Design the shaft between a servo and the bevel pinion that tilts a robot's wrist. Distances run from the servo's face toward the wrist. The servo's output disc ends at 3 mm and has four M2.5 threads on an 11 mm circle. A 6803 bearing (17 × 26 × 5) sits from 5 to 10 mm, its inner ring 19.9 mm across outside. An F696 bearing with a 6 mm bore sits from 27 to 32. The pinion's hub starts at 32, and it has a 6 mm D bore with the flat 2.5 mm from the centre; the shaft must end before 49.5, where the mating gear's hub turns. The servo stalls at 2.9 Nm, and the teeth then push sideways with about 450 N at 44 mm. Both ways of turning occur. Twenty robots a year need one each.

The shaft is one turned piece: a broad foot for the servo's disc, then a slim end for the pinion. The foot is 16.98 mm in diameter, which slides into the 6803. A collar of 19.5 mm rests on that bearing's inner ring without touching its shield.

Four 2.9 mm holes pass the screws. Their 4.5 mm heads sit on the collar and clear the slim part by about 0.25 mm, so that part couldn't be much thicker even if the bearing allowed it.

The end is 5.98 mm in diameter and runs to 45 mm. A flat 0.5 mm deep starts at 32 mm, just past the second bearing, and carries the torque. At stall the teeth bend the shaft over that bearing with 450 N × 14.75 mm, which is about 320 MPa in a 6 mm section. 6061 aluminium would stay bent there, so it is 42CrMo4 from quenched and tempered bar, blackened.

The model, in build123d:

```python
"""Wrist pinion shaft."""

import math
from build123d import *

Z = Vector(0, 0, 1)
fore_length = 225
slip = 0.02
wrist_block_x = 168
wrist_pinion_back = 25
servo_block_t = 10
horn_pcd = 11
CLEAR = {2: 2.4, 2.5: 2.9, 3: 3.4, 4: 4.5, 5: 5.5, 6: 6.6, 8: 9}
BEARINGS = {"6001": (12, 28, 8), "6805": (25, 37, 7), "6803": (17, 26, 5), "F6800": (10, 19, 5), "F688": (8, 16, 5), "F696": (6, 15, 5)}


def outline(points):
    """A face in XY through points (x, y), or (x, y, radius) at a rounded corner."""
    spots, corners = [Vector(*p[:2]) for p in points], []
    for k, (point, here) in enumerate(zip(points, spots)):
        if len(point) < 3:
            corners.append([here])
            continue
        back, on = (spots[k - 1] - here).normalized(), (spots[(k + 1) % len(spots)] - here).normalized()
        half, r = math.radians(back.get_angle(on)) / 2, point[2]
        corners.append([here + back * r / math.tan(half), here + (back + on).normalized() * (r / math.sin(half) - r), here + on * r / math.tan(half)])
    edges = []
    for corner, following in zip(corners, corners[1:] + corners[:1]):
        if len(corner) == 3:
            edges.append(Edge.make_three_point_arc(*corner))
        if (following[0] - corner[-1]).length > 1e-6:
            edges.append(Edge.make_line(corner[-1], following[0]))
    face = Face(Wire(edges))
    return face if face.normal_at().Z > 0 else -face


def box(x0, x1, y0, y1, z0, z1):
    return Solid.make_box(abs(x1 - x0), abs(y1 - y0), abs(z1 - z0), Plane((min(x0, x1), min(y0, y1), min(z0, z1))))


def rod(start, way, d, length):
    return Solid.make_cylinder(d / 2, length, Plane(start, z_dir=way))


def turned(profile):
    """A profile of (radius, z) revolved about Z."""
    return Solid.revolve(Plane.XZ * outline(profile), 360, Axis.Z)


def circle(pcd, count, first=0):
    return [(pcd / 2 * math.cos(a), pcd / 2 * math.sin(a)) for a in (math.radians(first + 360 * k / count) for k in range(count))]


def cut(*tools):
    add(list(tools), mode=Mode.SUBTRACT)


def drill(points, way, d, depth):
    cut(*(rod(p, way, d, depth) for p in points))


def horn_hub(flange_end, beyond):
    """A journal for a 6803 bearing, screwed to a servo's horn; z = 0 is the servo's face."""
    r = (BEARINGS["6803"][0] - slip) / 2
    add(turned([(0, 3), (r - 0.5, 3), (r, 3.5), (r, servo_block_t), (9.75, servo_block_t), (9.75, flange_end)] + beyond))
    drill([(u, v, 3) for u, v in circle(horn_pcd, 4, 45)], Z, CLEAR[2.5], flange_end - 3)


r, end = (BEARINGS["F696"][0] - slip) / 2, fore_length - wrist_block_x - 12
with BuildPart() as p:
    horn_hub(servo_block_t + 2, [(r, servo_block_t + 2), (r, end - 0.5), (r - 0.5, end), (0, end)])
    cut(box(r - 0.5, 4, -4, 4, fore_length - wrist_block_x - wrist_pinion_back, end))

result = p.part
```
